- Stands at the blind end of a robot's battery bay. It carries the connector that the battery plugs into as it slides home, and holds that end of the battery down.
- Datum: the foot of the battery's front face, at its middle, on the bay's floor.
- Battery: 200 wide, 158 high, 9.6 kg.
- Connector: 90 x 26 x 16 mm, its middle 70 mm up, its back 0.5 mm ahead of the battery's face. It sits in a pocket of the battery, with M4 threads ±38 mm across. Four plugs, 54 mm wide together, leave it forward.
- Floor: two 4.5 mm holes, 17 mm ahead and ±30 across, reached only from below.
- A 5 mm foam pad goes on top of the battery, squeezed by 1.6.
- Worst load: a 100 N shove on the connector.
- Indoors, 40 a year.

One bent strip does both jobs: a foot on the floor, a wall for the connector and a lip over the battery. It is 100 mm wide, just more than the connector, and laser cut from 1.9 mm sheet.

The shove bends the wall about its foot: 100 N x 70 mm = 7 N m. The weakest section is the foot at its two holes, 7,000 / 53.7 = 130 MPa, which mild steel takes. The connector moves nearly 2 mm; in aluminium it would be about 5, too much for contacts that must meet blind. Zinc plating keeps off rust.

The foot has clinch nuts, since its screws come from below. A 60 x 18 mm window lets the plugs through. The lip's underside is 161.4 mm up, which leaves the pad 3.4 mm, and it reaches 27 mm over the battery.

The model, in CadQuery:

```python
"""Battery strap. It carries the dock that the battery plugs into, and its lip holds that end down."""

import cadquery as cq

THIN, THICK, PLATE = 1.9, 3.04, 4.76  # stock sheet
BEND_R = {THIN: 2, THICK: 4, PLATE: 5}
CLEAR = {3: 3.4, 4: 4.5, 5: 5.5, 6: 6.6, 8: 8.4}
CLINCH_D = 5.4
BATTERY = (200, 230, 158)
DOCK_Z = 70
DOCK_SCREW_X = 38
DOCK_PITCH = 14
STRAP_W, STRAP_TIP, STRAP_WALL, STRAP_FOOT, STRAP_SCREW = 100, 88, 115.5, 143, (132, 30)  # tip, wall and foot from the battery's middle
PAD_T = 5
PAD_SQUEEZE = 1.6
STRAP_H = BATTERY[2] + PAD_T - PAD_SQUEEZE
SIDES = (-1, 1)


def bend(x, z):
    """Selects the edge along y at x and z."""
    return cq.selectors.NearestToPointSelector((x, 0, z))


dock = cq.Workplane("YZ", origin=(STRAP_WALL, 0, DOCK_Z))
window = cq.Sketch().rect(4 * DOCK_PITCH + 4, 18).vertices().fillet(2)

strap = (
    cq.Workplane("XZ")
    .polyline([
        (STRAP_TIP, STRAP_H),
        (STRAP_WALL, STRAP_H),
        (STRAP_WALL, 0),
        (STRAP_FOOT, 0),
        (STRAP_FOOT, THIN),
        (STRAP_WALL + THIN, THIN),
        (STRAP_WALL + THIN, STRAP_H + THIN),
        (STRAP_TIP, STRAP_H + THIN),
    ])
    .close()
    .extrude(STRAP_W / 2, both=True)
    .edges(bend(STRAP_WALL, STRAP_H) + bend(STRAP_WALL + THIN, THIN))
    .fillet(BEND_R[THIN])
    .edges(bend(STRAP_WALL + THIN, STRAP_H + THIN) + bend(STRAP_WALL, 0))
    .fillet(BEND_R[THIN] + THIN)
)
strap = (
    strap.copyWorkplane(cq.Workplane("XY"))
    .pushPoints([(STRAP_SCREW[0], side * STRAP_SCREW[1]) for side in SIDES])
    .circle(CLINCH_D / 2)
    .cutBlind(THIN)
)
strap = (
    strap.copyWorkplane(dock)
    .pushPoints([(side * DOCK_SCREW_X, 0) for side in SIDES])
    .circle(CLEAR[4] / 2)
    .cutBlind(THIN)
)
strap = strap.copyWorkplane(dock).placeSketch(window).cutBlind(THIN)

result = strap
```
